- Keeps a small quadcopter's radio receiver clear of the boards, between the two rear posts.
- Datum: midway between those posts, on the lower plate. Posts: x = ±11 mm, 5 mm across; a top plate closes them 35 mm up.
- Receiver: 11 x 11 x 2.5 mm, under 1 g, fixed with 0.8 mm foam tape. Four thin wires come from a socket ahead and loop in to its underside from the right; a 1.1 mm coax leaves astern.
- Below lies a capacitor, 10 mm across and 12.5 mm long. Its foot is 7 mm ahead and 12.4 mm up, and it rises 10 degrees toward the tail.
- The video transmitter ends 13.5 mm ahead of the datum.
- It slides on from above by hand and must find its own height.
- Loads are slight: its own weight in a crash, and a tug on the coax.
- 300 a year, for dry outdoor use; no elastic plastics.

With so little load, the part can be thin: sintered PA12 with 0.9 mm walls.

It is a channel, open below, with the receiver taped under its roof. The roof shields the receiver from above, and the wires come in from underneath. The channel is 11.5 mm wide inside, which leaves 0.25 mm a side.

A 3 mm bar joins it to two rings, 7 mm across and 4 mm high, on the posts. Each ring has a loose 5.3 mm bore with three short ribs, reamed to 4.96 mm, because nylon will not stretch over a post.

Behind the receiver a saddle reaches down and is hollowed to the capacitor's curve. The holder is pushed down until the saddle meets the capacitor, which sets its height without a gauge. A 2.4 mm slot in the saddle lets the coax out.

It is sintered with the rings upright, so they come out round for the reamer.

CAD program (CadQuery, mm):

```python
"""Receiver holder. A channel, open below, between two rings for the rear posts; the receiver is taped under its roof. It is pushed down until its saddle meets the capacitor. The origin is the craft's centre, 28.5 mm ahead of the brief's datum and 10 mm below it; +y points to the tail."""

import cadquery as cq

POST_D = 5
REAR_POST = (11, 28.5)
CAP_D = 10
CAP_L = 12.5
CAP_TILT = 10
CAP_FOOT = (0, 21.5, 22.4)
CAP_SEAT = CAP_D + 0.1  # the saddle's hollow, a little wider than the capacitor
SLEEVE_D = 7
GRIP, BORE_RELIEF, BORE_CHAMFER = 0.04, 0.34, 0.3  # the ribs are reamed this much under the post; the bore is this much wider than they are
REAM_STOCK = 0.25  # the ribs are drawn as sintered, with this much on the diameter for the reamer
RIBS, RIB_ARC, RIB_L, RIB_RAMP, RIB_INSET = 3, 20, 1.5, 0.6, 2
TAPE = (10, 0.8)  # side and thickness of the foam tape on the receiver
POCKET_PLAY = 0.25
RECEIVER = (11, 11, 2.5)
HOLDER_TOP, HOLDER_H, HOLDER_WALL, HOLDER_FRONT = 33.6, 4, 0.9, 17
HOLDER_SKIRT = (6, 4.8)  # length and depth of the walls' front part
SADDLE, SADDLE_SLOT = (8, 2, 6.5), 2.4  # behind the receiver, down onto the capacitor; the receiver's coax passes through its slot
RECEIVER_TOP = HOLDER_TOP - HOLDER_WALL - TAPE[1]
POSTS = [(s * REAR_POST[0], REAR_POST[1]) for s in (-1, 1)]
CAN = cq.Workplane("XY", origin=CAP_FOOT).transformed(rotate=(CAP_TILT - 90, 0, 0)).circle(CAP_SEAT / 2).extrude(CAP_L)


def block(width, length, height, front, top):
    """A box centred on x, running back from y = front and down from z = top."""
    return cq.Workplane("XY", origin=(0, front, top - height)).box(width, length, height, centered=(True, False, False))


def turned(points, arc=360):
    """A round piece about the z axis, from its section (radius, z) in the XZ plane."""
    return cq.Workplane("XZ").polyline(points).close().revolve(arc, (0, 0, 0), (0, 1, 0))


def grip_bore(d, low, high, bands, rib_length=RIB_L):
    """The room inside a sleeve, from z low to high: a loose bore with chamfered mouths, less a set of ramped ribs at each height in bands, which are reamed to d."""
    r, land, half = (d + BORE_RELIEF) / 2, (d - REAM_STOCK) / 2, rib_length / 2
    rib = turned([(land, -half), (land, half), (r, half + RIB_RAMP), (r + 0.1, 0), (r, -half - RIB_RAMP)], RIB_ARC)
    bore = turned([(0, low), (r + BORE_CHAMFER, low), (r, low + BORE_CHAMFER), (r, high - BORE_CHAMFER), (r + BORE_CHAMFER, high), (0, high)])
    for z in bands:
        for i in range(RIBS):
            angle = 90 - RIB_ARC / 2 + i * 360 / RIBS
            bore = bore.cut(rib.rotate((0, 0, 0), (0, 0, 1), angle).translate((0, 0, z)))
    return bore


room, length, low = RECEIVER[0] + 2 * POCKET_PLAY, RECEIVER[1] + POCKET_PLAY, HOLDER_TOP - HOLDER_H
width = room + 2 * HOLDER_WALL
sleeves = cq.Workplane("XY", origin=(0, 0, low)).pushPoints(POSTS).circle(SLEEVE_D / 2).extrude(HOLDER_H)
bridge = cq.Workplane("XY", origin=(0, REAR_POST[1], low)).rect(2 * REAR_POST[0], 3).extrude(HOLDER_H)
holder = (
    block(width, length + SADDLE[1], HOLDER_H, HOLDER_FRONT, HOLDER_TOP)
    .union(bridge)
    .union(sleeves)
    .union(block(width, *HOLDER_SKIRT, HOLDER_FRONT, HOLDER_TOP))
    .union(block(*SADDLE, HOLDER_FRONT + length, HOLDER_TOP))
    .cut(block(room, length, SADDLE[2], HOLDER_FRONT, HOLDER_TOP - HOLDER_WALL))
    .cut(block(SADDLE_SLOT, length + SADDLE[1], SADDLE[2], HOLDER_FRONT, RECEIVER_TOP))
    .cut(CAN)
)
bore = grip_bore(POST_D - GRIP, low, HOLDER_TOP, [low + RIB_INSET])
for x, y in POSTS:
    holder = holder.cut(bore.translate((x, y, 0)))

result = holder
```
